A spraying drone needs a lift-out tank for 20 litres of pesticide. From the coupling's axis and the seat plane: pads carry it 136 mm ahead at ±86 mm and 42 mm ahead at ±36 mm, and ledges 50 to 112 mm behind, 98 to 128 mm out. Below the seat it slides in guides 104 mm long and 186 mm apart, centred 73 mm behind. On the left a 21 mm wide hook reaches to 88.5 mm from the centre line, 148.5 mm down. The coupling's valve needs a 14 mm hole; inside, a 12 mm hose runs from it to the tank's lowest floor. A 189 mm wide battery starts 126 mm behind. A nose cover starts 206 mm ahead up to 56 mm out, then slants back to 154 mm ahead from 112 mm out. Welded collars need openings for a 70 mm spigot (106 mm behind, 151 mm right, 152 mm up) and a 45 mm one (78 behind, 30 right, 198 up). A 28 mm wide handle is welded on top, 165 mm up. Ground is 315 mm down. Landings double the load; 3,000 a year.

HDPE resists pesticides and can be welded to the collars and handle. Rotational moulding makes this closed, branched shape in one piece, with tooling that suits 3,000 a year. It asks for generous corners, so the body's edges have a 12 mm radius, and the wall is 2.8 mm.

The volume goes where the neighbours leave room. A sump of 102 by 184 mm drops between the guides with 1 mm of play on each side and ends 68 mm above the ground. Above the seat the body widens to 478 mm, and two ears reach back on either side of a 200 mm slot for the battery. Together they hold 20.3 litres below the filler.

A pocket 6 mm deep in the sump's left side takes the hook, which then holds the tank down. The powder doesn't fill a sharp edge cleanly, so the pocket's mouth has a radius of 1.5 mm, and no more, as the hook reaches in only 3.5 mm: that leaves it 2 mm of flat to hold, or 1 mm when the tank has moved over by its play. The seats under the two collars have the same radius on their rims, which leaves each weld 3.9 mm wide, still more than the wall. The collar openings are milled 0.2 mm over their spigots, and the outlet is drilled.

The model, in build123d:

```python
"""Tank. +x is forward, +y is left and z = 0 is the ground: the seat plane is z = 315, and the coupling's axis is at x = 40, y = 0."""

import functools
from collections import namedtuple
from math import radians, tan
from build123d import *

Z = Vector(0, 0, 1)
CUT = Mode.SUBTRACT
PITCH = {2.5: 0.45, 3: 0.5, 4: 0.7, 5: 0.8, 6: 1, 10: 1.5}
Bore = namedtuple("Bore", "at along d depth tap blind", defaults=(False, False))


def both(points):
    """The points and their mirror images across the centre line, in order round the outline."""
    return [*points, *[(p[0], -p[1], *p[2:]) for p in reversed(points)]]


def corners(x, y, cx=0, cy=0):
    return [(cx + x, cy + y), (cx - x, cy + y), (cx - x, cy - y), (cx + x, cy - y)]


ARM_Z = 283
SADDLE_H = 25
DECK_T = 3
DECK_TOP = ARM_Z + SADDLE_H + DECK_T
LEDGE_TOP = DECK_TOP + 4
TANK_WALL, TANK_EDGE, SUMP_Z, EAR_Z, CREASE_Z, EAR_TOP, TANK_TOP = 2.8, 12, 68, 369, 434, 467, 480
TANK_PLAN = both([(243, 54), (190, 109), (-3, 239), (-106, 239), (-133, 80)])
TANK_SHOULDERS = [48, 42, 38, 44, 18, 18, 18, 44, 38, 42]  # how far the top stands back from each side, front first
NOTCH = (-84, 100)
EAR_STEP = [[(-100, 82, EAR_TOP), (-34, 82, EAR_TOP), (-34, 66, TANK_TOP)], [(-34, 82, EAR_TOP), (12, 200, EAR_TOP), (-18, 82, TANK_TOP)], [(-100, 82, EAR_TOP), (-34, 82, EAR_TOP), (12, 200, EAR_TOP)]]
EAR_UNDERCUT = [(-84, 90), (-84, 150), (-21, 250), (-150, 250), (-150, 90)]
SUMP_PLAN = both([(-2, 18), (18, 34), (18, 92), (-84, 92)])
Neck = namedtuple("Neck", "at d top cap_d cap_h")
FILLER, VENT = Neck((-66, -151), 80, 486, 106, 22), Neck((-38, -30), 55, 532, 72, 28)
NECK_PILOT = 2
NECK_L = 19
CATCH_Z = 166
CATCH_POCKET = (40, 32, 6)
RIM_RADIUS = 1.5  # on the pocket's mouth and the collars' seats, for the powder to fill
SUMP_X = (SUMP_PLAN[2][0] + SUMP_PLAN[3][0]) / 2
SUMP_Y = SUMP_PLAN[2][1]
DOCK = (40, 0)
OUTLET_D = 14
TANK_HOLES = [Bore((*DOCK, LEDGE_TOP), Z, OUTLET_D, 10)]


def outline(points, plane=Plane.XY, radius=0):
    """A sketch through the points; a third number in a point is that corner's radius."""
    with BuildSketch(plane) as sketch:
        Polygon(*[p[:2] for p in points], align=None)
        for p in points:
            if r := p[2] if len(p) > 2 else radius:
                fillet(sketch.vertices().sort_by_distance((p[0], p[1], 0))[0], r)
    return sketch.sketch


def inset(points, by, radius=0):
    """The outline moved inward, its corner radii kept concentric."""
    count, out = len(points), []
    turn = 1 if sum(points[k - 1][0] * points[k][1] - points[k][0] * points[k - 1][1] for k in range(count)) > 0 else -1
    for k, p in enumerate(points):
        here = Vector(*p[:2])
        a, b = (here - Vector(*points[k - 1][:2])).normalized(), (Vector(*points[(k + 1) % count][:2]) - here).normalized()
        q = here + Z.cross(a + b) * (turn * by / (1 + a.dot(b)))
        r = p[2] if len(p) > 2 else radius
        out.append((q.X, q.Y, r and max(r - by * (1 if a.cross(b).Z * turn > 0 else -1), 0.5)))
    return out


def slab(points, start, end, draft=0, radius=0, mode=Mode.ADD, plane=Plane.XY):
    """An extrusion that narrows from start to end by the draft."""
    first = outline(points, plane.offset(start), radius)
    if not draft:
        return extrude(first, end - start, dir=plane.z_dir, mode=mode)
    return loft([first, outline(inset(points, abs(end - start) * tan(radians(draft)), radius), plane.offset(end))], ruled=True, mode=mode)


def pegs(spots, d, start, end, draft=0, mode=Mode.ADD, plane=Plane.XY):
    """Round bosses or holes, d across at start."""
    radii = [d / 2, d / 2 - abs(end - start) * tan(radians(draft))][::1 if end > start else -1]
    with Locations(*[plane.location * Pos(p[0], p[1], (start + end) / 2) for p in spots]):
        return Cone(*radii, abs(end - start), mode=mode) if draft else Cylinder(d / 2, abs(end - start), mode=mode)


def drill(holes):
    for h in holes:
        plane = Plane(h.at, z_dir=h.along)
        pegs(CENTRE, h.d, -0.5, h.depth, mode=CUT, plane=plane)
        if h.blind:
            core, floor = h.d - PITCH[h.d], h.depth + 2 * PITCH[h.d]
            pegs(CENTRE, core, 0, floor, mode=CUT, plane=plane)
            pegs(CENTRE, core, floor, floor + 0.29 * core, 59, CUT, plane)


def faceted(facets, inside, wall=0):
    """A block round the point inside, trimmed by planes through three points each, less a wall."""
    with BuildPart() as block:
        with Locations(inside):
            Box(700, 700, 700)
        for a, b, c in ([Vector(p) for p in facet] for facet in facets):
            normal = (b - a).cross(c - a).normalized()
            normal *= 1 if normal.dot(a - Vector(inside)) > 0 else -1
            split(bisect_by=Plane(a - normal * wall, z_dir=normal), keep=Keep.BOTTOM)
    return block.part


CENTRE = [(0, 0)]


@functools.cache
def tank_body():
    sides = [(Vector(*TANK_PLAN[k - 1], CREASE_Z), Vector(*TANK_PLAN[k], CREASE_Z)) for k in range(len(TANK_PLAN))]
    shoulders = [[p, q, p + Z.cross(q - p).normalized() * back + Z * (TANK_TOP - CREASE_Z)] for (p, q), back in zip(sides, TANK_SHOULDERS)]
    with BuildPart() as body:
        slab(TANK_PLAN, LEDGE_TOP, TANK_TOP)
        add(faceted(shoulders, (0, 0, EAR_Z)), mode=Mode.INTERSECT)
        slab(both([NOTCH, (-150, NOTCH[1])]), LEDGE_TOP, TANK_TOP, mode=CUT)  # the battery passes between the ears
        for side in (1, -1):
            slab([(x, side * y) for x, y in EAR_UNDERCUT], LEDGE_TOP, EAR_Z, mode=CUT)
            add(faceted([[(x, side * y, z) for x, y, z in facet] for facet in EAR_STEP], (-100, side * 150, TANK_TOP)), mode=CUT)
        slab(SUMP_PLAN, SUMP_Z, LEDGE_TOP)
        fillet(body.edges(), TANK_EDGE)
    return body.part


@functools.cache
def tank_skin(wall=0):
    wide, high, deep = CATCH_POCKET
    with BuildPart() as skin:
        add(tank_body())
        if wall:
            offset(amount=-wall)
        with BuildPart(mode=CUT) as pocket:  # for the catch
            slab(corners(wide / 2 + wall, high / 2 + wall, SUMP_X, CATCH_Z + high / 2), -SUMP_Y - deep - wall, deep + wall - SUMP_Y, radius=8 + wall, plane=Plane.XZ)
            fillet(pocket.edges().group_by(Axis.Y)[0], 2.5 + wall)
        if not wall:
            side = skin.faces().filter_by(Plane.XZ).filter_by_position(Axis.Y, SUMP_Y - 1, SUMP_Y + 1)[0]
            fillet(side.inner_wires().edges(), RIM_RADIUS)  # the pocket's mouth
        for neck in (FILLER, VENT):
            seat = neck.top - NECK_L - wall
            with BuildPart() as stub:  # cut off 0.1 below the top of its round, so that the filler's seat runs cleanly into the ear
                pegs([neck.at], neck.d - 2 * wall, CREASE_Z - 15, seat + 0.1)
                if not wall:
                    fillet(stub.edges().group_by(Axis.Z)[-1], RIM_RADIUS)
                split(bisect_by=Plane.XY.offset(seat), keep=Keep.BOTTOM)
        pegs([VENT.at], VENT.d + 8 - wall, TANK_TOP - wall, TANK_TOP + 5, 45)
    return skin.part


def neck_bore(neck):
    return neck.d - 14


def neck_opening(neck):
    return neck_bore(neck) + 2 * NECK_PILOT + 0.2


with BuildPart() as tank:
    add(tank_skin())
    add(tank_skin(TANK_WALL), mode=CUT)
    for neck in (FILLER, VENT):
        pegs([neck.at], neck_opening(neck), neck.top, neck.top - NECK_L - 2 * TANK_WALL, mode=CUT)
    drill(TANK_HOLES)

result = tank.part
```
